Each foot of a small walking sculpture is a glued stack with links turning inside it. This part is the outermost layer, one on each side. Positions count from the knee pivot, x along the foot's top and y up.

- Three 4 mm steel pins pass through at (0, 0), (-27, 0) and (25, -1.5), and must turn or slip in freely.
- The toe rolls on the floor about a centre at (11.5, -44.5).
- The layers between the two outer ones take 14 mm. The pins suit a stack of 26 mm, with 0.5 mm to spare. The plywood sheet in hand for the outer layers measures 6.0 mm.
- Two 2 mm dowels line up all layers, at (-18.5, -10.5) and (25, -10).
- The floor pushes with 12 N at the toe; a link pulls with up to 65 N at a pin, shared by both sides.
- The foot swings at every step, so low mass helps.
- 24 a year, for one sculpture.

With 14 mm inside a 26 mm stack, each outer layer is 6 mm thick. Plywood sold as 6 mm is 5.4 to 6.4 thick, and two layers of 6.4 would outgrow the pins by 0.3 mm, so both are cut from the sheet that measures 6.0. Plywood is light, is strong in both directions of the sheet and can be laser-cut without tooling. The pin holes are drilled 4.1 mm and the dowel holes 2.05.

The outline is the triangle through the two outer pins and the toe's centre, grown by 5 mm. That gives the toe a 5 mm radius to roll on, and leaves 2.9 mm of wood round the outer pins and about 2.2 above the knee pin. Half of the 65 N on a 4 x 6 mm bearing area is 1.4 MPa.

A window lightens the foot and leaves a rim of 3.5 mm along its two lower sides. Its corner below the pin at -27 has a 5 mm radius, because a sharp one would cut into the dowel hole there. The other two corners have 2 mm.

CAD program (CadQuery, mm):

```python
"""Foot cheek."""

import cadquery as cq

PLY = 6.0
FOOT_F, FOOT_G, FOOT_TOE = (-27, 0), (25, -1.5), (11.5, -44.5)  # outer pins and the toe's centre, from the knee pivot
PIVOT_HOLE = 4.1
DOWEL_HOLE = 2.05
FOOT_DOWELS = [(-18.5, -10.5), (25, -10)]
FOOT_RADIUS, FOOT_RIM, FOOT_BAND = 5, 3.5, 10
FOOT_WINDOW_CORNERS = (5, 2, 2)  # under F, at the toe, under G


def foot_blank():
    """A triangle with round corners and a window; its lowest corner is the toe. Two dowels line up the five layers."""
    corners = (FOOT_F, FOOT_TOE, FOOT_G)
    along_band = (FOOT_G[0] - FOOT_F[0], FOOT_G[1] - FOOT_F[1], 0)
    band = (
        cq.Workplane(cq.Plane(origin=(0, -FOOT_BAND, 0), xDir=along_band, normal=(0, 0, 1)))
        .rect(200, 100, centered=(True, False))
        .extrude(PLY)
    )
    window = (
        cq.Workplane("XY")
        .polyline(corners)
        .close()
        .offset2D(FOOT_RADIUS - FOOT_RIM, "intersection")
        .extrude(PLY)
        .cut(band)
    )
    for corner, radius in zip(("<X", "<Y", ">X"), FOOT_WINDOW_CORNERS):
        window = window.edges("|Z").edges(corner).fillet(radius)
    return (
        cq.Workplane("XY")
        .polyline(corners)
        .close()
        .offset2D(FOOT_RADIUS)
        .extrude(PLY)
        .cut(window)
        .faces(">Z")
        .workplane(origin=(0, 0, PLY))
        .pushPoints(FOOT_DOWELS)
        .hole(DOWEL_HOLE)
    )


blank = foot_blank()
cheek = (
    blank.faces(">Z")
    .workplane(origin=(0, 0, PLY))
    .pushPoints([FOOT_F, (0, 0), FOOT_G])
    .hole(PIVOT_HOLE)
)

result = cheek
```
